Rain must not enter a patrol robot where its mast comes through the plastic top cover. The mast's metal foot, 116 mm long and 340 wide, lies under the cover with a gap of 2.7 mm, fixed by the sleeves of four handle bolts, and this gap is to be sealed on 100 robots a year. From the foot's middle (x back, y right), two posts 35 x 20 mm with 2 mm corners rise at y ±95, a cable way 24 x 100 with 8 mm corners lies at x 35, the 10 mm sleeves stand on 88 x 320, and one thin lead passes an 8 mm hole at (-7, -136).

The cover is a formed sheet and won't lie flat, so the seal has to give. I take closed-cell foam 4 mm thick. Closed to 2.7 mm it is squeezed by a third, which leaves travel for an uneven cover. Even a soft EPDM foam then pushes back with some 0.02 N/mm2, some 700 N on the whole foot, so I ask for a soft grade. The cover still bows up between the sleeves, until it meets the lower edge of the mast's sheet column, which stands between the posts, 0.5 mm above the cover. The foam follows it: there, beside the posts and round the cable way, it fills 3.2 mm and is still squeezed by a fifth. Towards the foot's front edge, which the column doesn't reach, it keeps less.

It covers the whole foot, so it also lies over the heads of any screws in the foot. Water could still run down the posts and sleeves, so those openings are cut small: 34 x 19 for the posts and 9.6 mm for the sleeves. The foam hugs them. The cable way and the lead's hole are cut to size, as their leads need a seal of their own.

The outline and all openings are laser cut from sheet in one pass, with no die to make for 100 a year.

The part in CadQuery (millimetres):

```python
"""Deck gasket, drawn unsqueezed. The foot's middle lies at x = 171, y = 0, and its top at z = 0; the deck is the plastic cover."""

import cadquery as cq

SIDES = (-1, 1)  # left, right
BODY_X = 171
CABLE_CAP_AT = (164, -136)
CABLE_CAP_HOLE = 8
HANDLE_SPAN, HANDLE_Y = 88, 160
HANDLE_SLEEVE = 10  # the handles stand on sleeves, so that their bolts don't crush the deck
GASKET_T = 4
FOOT = (116, 340)
POST = (35, 20)
POST_Y = 95
MAST_WAY = (206, 24, 100)


def grid(length, width, x=0, y=0):
    return [(x + i * length / 2, y + j * width / 2) for i in SIDES for j in SIDES]


HANDLE_BOLTS = grid(HANDLE_SPAN, 2 * HANDLE_Y, BODY_X)


def rounded(places, length, width, radius, height):
    return (
        cq.Workplane("XY")
        .pushPoints(places)
        .rect(length, width)
        .extrude(height)
        .edges("|Z")
        .fillet(radius)
    )


def mast_openings(play, height):
    """Where the posts and the cable way pass the deck and its gasket; between them the deck is whole, and sheds the rain."""
    posts = rounded(
        [(BODY_X, s * POST_Y) for s in SIDES],
        POST[0] + 2 * play,
        POST[1] + 2 * play,
        2 + play,
        height,
    )
    return posts.union(rounded([(MAST_WAY[0], 0)], *MAST_WAY[1:], 8, height))


gasket = (
    rounded([(BODY_X, 0)], *FOOT, 6, GASKET_T)
    .cut(mast_openings(-0.5, GASKET_T))  # hugs the posts
    .faces(">Z")
    .workplane(origin=(0, 0, GASKET_T))
    .pushPoints([CABLE_CAP_AT])
    .hole(CABLE_CAP_HOLE)
    .pushPoints(HANDLE_BOLTS)
    .hole(HANDLE_SLEEVE - 0.4)  # hugs the sleeves
)

result = gasket
```
